Design the front half of the robot's chest cover. The rear half comes off for service while yours stays on.

Datum: the robot's vertical centre line, at shoulder height.
- Rear half: meets yours on a plane 8 behind. Its M4 screws come from the rear at 85 each side, 55 up and 210 down.
- Shoulder bar: front face 14 ahead, with two 4.5 through holes 36 each side. It carries the cover.
- Arms: round, 45 radius, on a cross axis 8 behind.
- Neck: foot 43 radius, 115 up.
- Waist collar: 240 wide, 90 ahead, rising from 258 to 233 down. Do not rest on it.
- Tray: rear edge 150 ahead, underside 187 down. A 21 mm snap-in sensor looks ahead beneath it, and a 3.5 mm lead leaves for the tray through an 8 mm grommet.

A push of 60 N is the worst; beyond that the robot tips. Ten a year, painted black, with no moulds.

At ten a year a printed nylon shell needs no tool, and its bosses come with it. The wall is 3 mm, filled and painted.

The parting plane runs through the arms' axis, so each half wraps half of each arm and the rear can leave without touching them. The arm openings have 47 mm radius and the neck's 44.5, which leaves small even gaps.

Two solid 15 mm posts run from the front wall back to the shoulder bar. At shoulder height a 60 N push goes straight through them into steel. Lower down these two would not do alone, since both sit at one height: at the fullest place, 55 mm down, it would put 3.3 N m on them and bend them so far that the lower edge swings about 11 mm, with the collar only 1 mm away. So a third 15 mm post, 140 mm down and 12 mm to the robot's left, runs back to the 40 mm square mast under the bar, whose front face is 20 mm ahead. The push at the fullest place then falls between the posts' heights: the third takes 60 x 55 / 140 = 24 N and the upper two share 36 N, which squeezes each by less than 0.01 mm instead of bending it. The mast's designer is asked for a 4.5 mm hole there, through the front and back walls. Long M4 screws through the bar and the mast pull into threaded inserts in the posts' ends. Four more bosses take the rear half's screws, also in inserts, since these are undone at every service.

The lower edge stops 256.5 mm down, 1.5 mm above the collar's foot, and the wall stands 1 mm outside the collar. The sensor's 21 mm hole sits 212 mm down, below the tray, and the grommet's 8 mm hole 178 mm down, level with the tray's thickness. The shell swells to 139 mm ahead, short of the tray.

CAD program (FreeCAD, mm):

```python
"""Chest front. Heights run from the floor, with the shoulder at z = 1200; ahead is -y."""

import math
import FreeCAD as App
import Part
from FreeCAD import Vector

CHEST = [
    (942, 124, -94, 106, 2.2), (985, 127, -100, 107, 2.2), (1035, 135, -114, 109, 2.2), (1090, 146, -131, 114, 2.2),
    (1145, 153, -139, 120, 2.2), (1200, 155, -131, 124, 2.2), (1245, 151, -106, 119, 2.2), (1278, 130, -82, 103, 2.2),
    (1301, 96, -62, 80, 2.1), (1315, 57, -50, 56, 2)]
WALL = 3
WAIST_Z = 942
CHEST_TOP = 1315
WAIST_GAP = 1.5
SENSOR_D = 21
CHEST_SENSOR_Z = 988
MAST = 40
SHOULDER_Y = 8
SHOULDER_Z = 1200
SOCKET_R = 45
BAR_L, BAR_WALL = 210, 4
FLANGE_X = BAR_L / 2
SPIGOT_FLAT = 14
BAR_Y = SHOULDER_Y + SPIGOT_FLAT + BAR_WALL - MAST / 2
TRAY = (452, 262, 18)
TRAY_Z = 1013
CHEST_SCREWS = [(s * 85, z) for z in (990, 1255) for s in (1, -1)]
CHEST_STAYS = (36, -36)
MAST_STAY = (12, -MAST / 2, SHOULDER_Z - 140)  # the third post ends here, on the mast's front face
CHEST_GROMMET_D = 8  # for the tray's lead
NECK = [(43, 1316), (50, 1342), (34, 1390)]  # radius and height of the barrel's foot, belly and top


def polar(radius, degrees):
    return radius * math.cos(math.radians(degrees)), radius * math.sin(math.radians(degrees))


def section(z, half, front, back, n):
    """One level outline of a shell; it is widest half way back."""
    middle, points = (front + back) / 2, []
    for k in range(24):
        c, s = polar(1, 15 * k)
        r = (abs(s) ** n + abs(c) ** n) ** (-1 / n)
        points.append(Vector(half * r * s, middle + (back - middle) * r * c, z))
    curve = Part.BSplineCurve()
    curve.interpolate(Points=points, PeriodicFlag=True, Parameters=[float(k) for k in range(25)])
    return Part.Wire([curve.toShape()])


def body(rows):
    return Part.makeLoft([section(*row) for row in rows], True, False, False, 8)


def inset(rows, wall):
    """The rows of the surface that lies a wall further in."""
    out = []
    for k, (z, half, front, back, fullness) in enumerate(rows):
        a, b = rows[max(k - 1, 0)], rows[min(k + 1, len(rows) - 1)]
        steps = [wall * math.hypot(1, (b[i] - a[i]) / (b[0] - a[0])) for i in (1, 2, 3)]
        out.append((z, half - steps[0], front + steps[1], back - steps[2], fullness))
    return out


def between(shape, low, high):
    return shape.common(Part.makeBox(1000, 1000, high - low, Vector(-500, -500, low)))


def on_skin(skin, origin, way):
    """Where a ray from the inside leaves the skin, and the skin's normal there."""
    ray = Part.makeLine(origin, origin + way * 500).common(skin)
    point = max((v.Point for v in ray.Vertexes), key=lambda p: p.dot(way))
    side = max(skin.Faces, key=lambda f: f.Area)
    return point, side.normalAt(*side.Surface.parameter(point))


SIDES = (1, -1)  # left, right
AHEAD = Vector(0, -1, 0)
REARWARD = Vector(0, 1, 0)

BOSS_D = 15
STAYS = [Vector(x, BAR_Y - MAST / 2, SHOULDER_Z) for x in CHEST_STAYS] + [Vector(*MAST_STAY)]

chest = body(CHEST)


def chest_shell():
    """The chest before it is parted; its bosses are what the room inside leaves standing."""
    room = between(body(inset(CHEST, WALL)), WAIST_Z - 1, CHEST_TOP - WALL)
    bosses = [Part.makeCylinder(BOSS_D / 2, 400, Vector(x, -200, z), REARWARD) for x, z in CHEST_SCREWS]
    bosses += [Part.makeCylinder(BOSS_D / 2, 200, p, AHEAD) for p in STAYS]
    room = room.cut(bosses)

    shell = between(chest, WAIST_Z + WAIST_GAP, CHEST_TOP + 1).cut(room)
    openings = [Part.makeCylinder(NECK[0][0] + 1.5, 20, Vector(0, 0, CHEST_TOP - 10))]
    openings += [
        Part.makeCylinder(SOCKET_R + 2, 100, Vector(s * FLANGE_X, SHOULDER_Y, SHOULDER_Z), Vector(s, 0, 0))
        for s in SIDES]
    return shell.cut(openings).removeSplitter()


# the half ahead of the shoulder
front = chest_shell().common(Part.makeBox(1000, 500 + SHOULDER_Y, 1000, Vector(-500, -500, 600)))

# M4 inserts
inserts = [Vector(x, SHOULDER_Y, z) for x, z in CHEST_SCREWS] + STAYS
holes = [Part.makeCylinder(5 / 2, 12, p, AHEAD) for p in inserts]

# sensor, in a counterbore down to the skin
point, normal = on_skin(chest, Vector(0, 0, CHEST_SENSOR_Z), AHEAD)
holes.append(Part.makeCylinder(SENSOR_D / 2, 10, point - normal * 8, normal))
holes.append(Part.makeCylinder(SENSOR_D / 2 + 2, 2, point, normal))

# grommet
point, normal = on_skin(chest, Vector(0, 0, TRAY_Z + TRAY[2] / 2), AHEAD)
holes.append(Part.makeCylinder(CHEST_GROMMET_D / 2, 4 * WALL, point - normal * (2 * WALL), normal))

for hole in holes:
    front = front.cut(hole)

result = front.removeSplitter()
Part.show(result)
```
